When a tool drum swings between home and the machine's spindle, a roller on the swinging link has to turn the drum's door by 48° through this part, of which 500 a year are needed. It sits on the door's flat arm, 40 mm wide, whose centre line passes 30 mm beside the door's axis and has M6 threads 190 and 242 mm out, measured along the arm; on the same scale the roller's centre moves along that line from 245 mm at the spindle to 187 mm at home. The roller is 30 mm in diameter, with its running face 27.4 to 41.4 mm above the arm and the link's underside at 42 mm; the door's rim has a radius of 328 mm, turning it takes an estimated 5 N m at most, and there is coolant mist and one greasing a year.

The roller must push the door both ways and still travel 245 - 187 = 58 mm along the arm. A straight channel with two cheeks does that, and in 4 mm mild steel it needs only a laser cut, two bends and zinc plating.

The cheeks stand 30.8 mm apart. The 0.8 mm of play lets the roller touch one cheek at a time, so it rolls instead of rubbing on both. At the door's rim this is 0.8 × 328 / 187 = 1.4 mm of looseness, which a door can have.

The channel is 38 mm high, so the cheeks cover 10.6 mm of the roller's face and stay 4 mm below the link. It runs from 170 to 262 mm, which keeps the whole roller between the cheeks at both ends of its travel.

The push is 5 / 0.187 = 27 N. If only 30 mm of cheek carries it, bending is 27 × 34 / 80 = 11 N/mm². Two 6.6 mm holes in the floor take the screws.

The part in FreeCAD (millimetres):

```python
"""Door cam. A channel on the arm's end; the front link's roller runs between its cheeks.

x runs along the arm from the door's axis, which is x = y = 0; the arm's upper face is z = 172.
"""

import FreeCAD as App
import Part
from FreeCAD import Vector
from math import atan2, cos, degrees, dist, radians, sin


def polar(radius, angle, centre=(0, 0)):
    return (centre[0] + radius * cos(radians(angle)), centre[1] + radius * sin(radians(angle)))


def along(origin, angle, u, v):
    """The point u along a direction and v to its left."""
    return polar(v, angle + 90, polar(u, angle, origin))


def heading(a, b):
    return degrees(atan2(b[1] - a[1], b[0] - a[0]))


LINK_LENGTH = 340
LINK_ANGLE = 182  # the links' direction with the drum at the spindle
FRONT_PIVOT = (-510, 35)
FRONT_KNUCKLE = polar(LINK_LENGTH, LINK_ANGLE, FRONT_PIVOT)
DOOR_ROLLER_AT = (190, 44)  # u, v
DRUM_OFFSET = (-92, 0)  # from the front knuckle
DRUM = (FRONT_KNUCKLE[0] + DRUM_OFFSET[0], FRONT_KNUCKLE[1] + DRUM_OFFSET[1])
DOOR_FLANGE_TOP = 166
DOOR_ROLLER_D = 30
DOOR_ROLLER = along(FRONT_PIVOT, LINK_ANGLE, *DOOR_ROLLER_AT)
CAM_ANGLE, CAM_SHEET, CAM_TOP, CAM_CHEEKS = -16, 4, 210, (170, 262)
CAM_OFFSET = dist(DRUM, DOOR_ROLLER) * sin(radians(heading(DRUM, DOOR_ROLLER) - CAM_ANGLE))
ARM = 6
CAM_SCREWS = [(u, CAM_OFFSET) for u in (190, 242)]


def trough(half, floor, radius):
    """A block as long as the cheeks and up to their top, its two long bottom edges rounded."""
    low, high = CAM_CHEEKS
    block = Part.makeBox(high - low, 2 * half, CAM_TOP - floor, Vector(low, CAM_OFFSET - half, floor))
    edges = [e for e in block.Edges if abs(e.CenterOfMass.z - floor) < 1e-4 and e.BoundBox.XLength > 1]
    return block.makeFillet(radius, edges)


def holes(places, d, low, high):
    return [Part.makeCylinder(d / 2, high - low, Vector(x, y, low)) for x, y in places]


ARM_TOP, CAM_PLAY = DOOR_FLANGE_TOP + ARM, 0.8  # the roller's play between the cheeks
CAM_HALF = (DOOR_ROLLER_D + CAM_PLAY + CAM_SHEET) / 2  # to the middle of the sheet

cam = trough(CAM_HALF + CAM_SHEET / 2, ARM_TOP, 2 * CAM_SHEET)
cam = cam.cut(trough(CAM_HALF - CAM_SHEET / 2, ARM_TOP + CAM_SHEET, CAM_SHEET))
cam = cam.cut(holes(CAM_SCREWS, 6.6, ARM_TOP, ARM_TOP + CAM_SHEET))

result = cam
Part.show(result)
```
